- Turns fluid pressure into a 0.5 stroke against a spring, and lifts a push rod.
- Datum: lower face of the guide bush, height 0; all heights at rest.
- Bush: bore 4.5 H7, lower edge rounded 0.8, top face at 2.2 carries the piston at rest. The piston's end stands 0.25 below the datum, against film and diaphragm.
- Cage above: bore 15 H7, roof at 17.85, which must stop the piston squarely after 0.5.
- Push rod: 2 across, 6.4 off the axis, lower end at 17.35, presses down with up to 1.5 N.
- Spring: 10.4 outside, foot at 3.2, up to 87 N. A seat 10 across follows it down.
- Up to 159 N from the diaphragm, at 100 bar.
- Greased; air must not be trapped. 20,000 a year.

The push rod presses off the axis, so tilt decides the shape: 1.5 N × 6.4 mm = 9.6 N mm. I make the piston a cup round the spring, with a 4.47 mm stem in the bush and a 14.96 mm land at the rim. The guides lie 15 mm apart and see only 0.64 N each from the rod.

It is turned from 303 stainless, with both guides and the rest shoulder in one chucking. The land is 1.5 mm long. Below it the shell is 12.6 mm outside and 11 mm inside, a wall of 0.8 mm, which clears the cage's bore and the spring.

The overall length of 17.6 mm puts the rim 0.5 mm under the roof. The rim lifts the rod, and it also takes the overpressure, at under 3 MPa.

Only a 7 mm shoulder touches the bush, since the underside rises outside it. The stem's end is rounded 0.8 mm for the diaphragm. Two 2 mm holes let air through the shell.

CAD program (CadQuery, mm):

```python
"""Piston, stem down. It is drawn from its lower end, which lies 0.25 below the brief's datum.

The names in _Z are heights in the whole switch, from the end of its stud; there the datum is BUSH_Z, 16.
"""

import cadquery as cq

BREAK = 0.3  # broken edges
POCKET_Z = 14.8
POCKET_H = 1.2
BUSH_H = 2.2
BORE_D, CAGE_BORE = 4.5, 15  # both H7; 15.9 mm2 give 8 N at 5 bar and 80 N at 50 bar
EDGE_R = 0.8  # on bore and piston: the diaphragm flexes over twice this width
PISTON_D, LAND_D, LAND_H = BORE_D - 0.03, CAGE_BORE - 0.04, 1.5
REST_D, REST_H, FLOOR_T = 7, 0.2, 1  # only this shoulder lies on the bush
SHELL_D, SHELL_BORE, BREATHER_D = 12.6, 11, 2
STROKE = 0.5
PROUD = 0.25
SPRING_FREE = 13.9
PRELOAD = 0.05
CAP_T = 0.8
SETTING = 3
BUSH_Z = POCKET_Z + POCKET_H
PISTON_Z = BUSH_Z - PROUD
SPRING_Z = BUSH_Z + BUSH_H + FLOOR_T
SPRING_FITTED = SPRING_FREE - PRELOAD - SETTING
CAP_Z = SPRING_Z + SPRING_FITTED
ROOF_Z = CAP_Z + CAP_T + SETTING
ROD_Z = ROOF_Z - STROKE
PISTON_L = ROD_Z - PISTON_Z


def section(*points):
    """Half section of a round piece, from (diameter, height) points."""
    return cq.Workplane("XZ").polyline([(d / 2, z) for d, z in points]).close()


PISTON_OUTSIDE = [
    (PISTON_D, 0), (PISTON_D, PROUD + BUSH_H), (REST_D, PROUD + BUSH_H), (SHELL_D, PROUD + BUSH_H + REST_H),
    (SHELL_D, PISTON_L - LAND_H - 2 * BREAK), (LAND_D - 2 * BREAK, PISTON_L - LAND_H - 2 * BREAK), (LAND_D, PISTON_L - LAND_H - BREAK),
    (LAND_D, PISTON_L - BREAK), (LAND_D - 2 * BREAK, PISTON_L)]

piston = (
    section((0, 0), *PISTON_OUTSIDE, (0, PISTON_L))
    .revolve(360, (0, 0, 0), (0, 1, 0))
    .faces("<Z").edges().fillet(EDGE_R)
    .faces(">Z").workplane(origin=(0, 0, PISTON_L))
    .hole(SHELL_BORE, ROD_Z - SPRING_Z)
)

# no air is trapped on either side of the shell
breather = (
    cq.Workplane("YZ", origin=(0, 0, PISTON_L / 2))
    .circle(BREATHER_D / 2)
    .extrude(SHELL_D, both=True)
)

result = piston.cut(breather)
```
